This part ends the turning of a robot's frame on its base if the control fails. It hangs from the frame, 178 mm from the turning axis, and runs into a polyurethane sleeve on the base at the same radius.

Heights are from the base's foot. The frame's cast-iron underside is at 194 mm, with some 70 mm of solid iron above it. The sleeve reaches from 143 to 169 mm and is 36 mm across. A cast pad round it rises to 145 mm and must not be touched.

The drive can push with 1,400 N m. In a worse crash this part should give way before the casting cracks, and be replaceable. Contact must come between 170° and 173° either side of centre. One per robot, 1,000 a year.

The push is 1,400 / 0.178 = 7.9 kN. The pin ends at 146 mm, 1 mm above the pad, so it meets the sleeve over 23 mm, centred 36.5 mm below the frame.

At 16 mm diameter the bending stress at the root is 7,900 × 36.5 / 402 = about 715 MPa. That calls for tempered 42CrMo4, with a yield of at least 750 MPa and typically near 850. At 850 it bends fully at about 16 kN. Being tough rather than hard, it bends instead of snapping, and so protects the casting.

The diameter also sets the angle. Pin and sleeve touch with their centres 26 mm apart, which is 8.4° at this radius, so contact comes at 171.6°.

The pin is 92 mm long, which puts nearly half of it in the iron as a press fit. It is one plain diameter, turned from bar and ground for that fit. Chamfers of 1.2 mm at both ends start it straight in the hole.

The part in FreeCAD (millimetres):

```python
"""Stop pin."""

import FreeCAD as App
import Part
from FreeCAD import Vector

STOP_Z = 146
STOP_D = 16
STOP_SEAT_Z = 193

end = STOP_SEAT_Z + 45
edge = 1.2

STOP_PIN = Part.makeCylinder(STOP_D / 2, end - STOP_Z, Vector(0, 0, STOP_Z))  # of axis 1: it is tough, bends at 16 kN before its seat can crack, and is then renewed
rims = [e for e in STOP_PIN.Edges if isinstance(e.Curve, Part.Circle)]

result = STOP_PIN.makeChamfer(edge, rims)
Part.show(result)
```
